- Lines the bolt hole in the root of a wooden tail rotor blade.
- Datum: the bolt's axis and the blade's middle plane.
- The root, with its bonded facings, is 7 mm thick and has an 8 mm hole.
- A ground 5 mm bolt passes through it and both cheeks of a fork with a 7.06 mm gap.
- A 14.2 mm bore runs lengthwise through the fork and crosses the bolt, so on the bolt's axis the cheeks only begin 7.1 mm from the middle plane.
- The blade slides into the fork from its open end.
- At 5,850 rpm the blade pulls about 0.75 kN. Wet with spray.
- 200 a year.

A 5 mm bolt straight in the root would press on 5 × 7 mm, or 21 MPa at 0.75 kN. A bush of 7.9 mm brings that down to 14 MPa and gives the bolt a steel bore of 5.05 mm to turn in. It's bonded into the 8 mm hole, with 0.05 mm all round for the adhesive.

The fork's lengthwise bore decides the length. A bush cut flush with the root would leave the bolt bare for 3.6 mm on each side. I make it 11.4 mm long, so that it stands out on both faces and leaves only 1.4 mm bare. At the bush's edge the bore is still 5.9 mm high from the middle plane, and the bush reaches 5.7, so it slides in with the blade.

It's turned from 42CrMo4 bar, parted off and blackened. Blackening alone won't keep rust off in the spray, and rust would bind the bolt in its 0.05 mm of play. So the outside is degreased for the adhesive, and the bore and both ends are greased before the bolt goes in, and again whenever it has been out.

The model, in build123d:

```python
"""Tail root bush."""

import functools
from build123d import *

def turned(profile, axis=Axis.Z):
    """Revolves a profile of (diameter, position) corners."""
    corners = [Vector(d / 2, 0, s) if axis == Axis.Z else Vector(s, d / 2, 0) for d, s in profile]
    revolve(Face(Wire.make_polygon(corners)), axis)


def ring_profile(bore, outside, long, start=0):
    return [(bore, start), (outside, start), (outside, start + long), (bore, start + long)]


def turned_piece(profile):
    with BuildPart() as piece:
        turned(profile)
    return piece.part


TAIL_ROOT_HOLE = 8
TAIL_ROOT_BUSH_PROFILE = ring_profile(5.05, TAIL_ROOT_HOLE - 0.1, 11.4, -5.7)


@functools.cache
def make_tail_root_bush():
    return turned_piece(TAIL_ROOT_BUSH_PROFILE)


result = make_tail_root_bush()
```
